We need a cover that holds a satellite position logger against the side of an upright 3 mm plate on a robotic fish. The logger is potted, so it may get wet. It weighs 12 g and measures 42 mm high, 20 mm wide and 8 mm thick, with fully round ends and outer edges rounded by 2.5 mm. It has to see the sky through the cover.

Take the logger's centre as datum, x forward and z up. The plate has three holes for M2 screws, put in from its other face: at (-14, -30), (20, -30) and (17, 12). The plate's top edge is an arc of 30 mm radius about (7, 4). Nothing else stands near on this side.

The load is drag and the odd knock from a branch. The logger comes out for reading, so the joint is opened often. Ten a year.

A plastic cover lets the satellite signal through, and at ten a year a print in PETG needs no tool. The open side lies on the bed.

The base is a 46 × 64 mm plate, 5 mm thick, which reaches round all three screws. Its upper rear corner is rounded by 14 mm and ends 0.7 mm inside the edge of the fish's plate. Rounded by 3 mm like the other corners, it would stand 3.6 mm out past that edge, where it can catch weed and branches. Brass M2 inserts go into 4.2 mm deep holes, because threads cut in plastic would wear with frequent opening. That leaves 0.8 mm closed over each.

Over the logger the hood rises to 10.1 mm. The pocket is 42.4 × 20.4 mm and 8.5 mm deep, so the logger has 0.2 mm all round, under a 1.6 mm roof. The 0.5 mm left in depth takes 1 mm of soft closed-cell foam, stuck under the roof and squeezed to half, which holds the logger flat against the plate. In a pocket just 8 mm deep, a ceiling that sags in printing would keep the base off the plate, and one that comes out too high would let the logger rattle. A 1.5 mm chamfer at the pocket's ceiling follows the logger's soft edge and shortens the span that the printer has to bridge. The raised part's top edge is rounded by 3 mm, so weed slides off.

CAD program (CadQuery, mm):

```python
"""Logger hood, drawn from the centre of its base: X forward, Y up, Z out from the plate.

The logger's centre lies at LOGGER_OFF."""

import cadquery as cq

HOOD_W = 46
HOOD_H = 64
HOOD_T = 5
REAR_TOP_R = 14  # keeps this corner inside the plate's round top
LOGGER_OFF, LOGGER_W, LOGGER_H, LOGGER_T = (-3, 6), 20, 42, 8
FOAM_ROOM = 0.5  # over the logger, for 1 mm of soft foam
HOOD_SCREWS = [(-17, -24), (17, -24), (14, 18)]

wall = 1.6

base = (
    cq.Workplane("XY")
    .box(HOOD_W, HOOD_H, HOOD_T, centered=(True, True, False))
    .edges("|Z and (>X or <Y)")
    .fillet(3)
    .edges("|Z and <X and >Y")
    .fillet(REAR_TOP_R)
    .faces(">Z")
    .edges()
    .chamfer(1)
)

cover = (
    cq.Workplane("XY", origin=(*LOGGER_OFF, HOOD_T))
    .slot2D(LOGGER_H + 2 * wall + 1.4, LOGGER_W + 2 * wall + 1.4, 90)
    .extrude(LOGGER_T + FOAM_ROOM + wall - HOOD_T)
    .faces(">Z")
    .edges()
    .fillet(3)
)

pocket = (
    cq.Workplane("XY", origin=(*LOGGER_OFF, 0))
    .slot2D(LOGGER_H + 0.4, LOGGER_W + 0.4, 90)
    .extrude(LOGGER_T + FOAM_ROOM)
    .faces(">Z")
    .edges()
    .chamfer(1.5)
)

# for M2 inserts
holes = cq.Workplane("XY").pushPoints(HOOD_SCREWS).circle(3 / 2).extrude(HOOD_T - 0.8)

result = base.union(cover).cut(pocket).cut(holes)
```
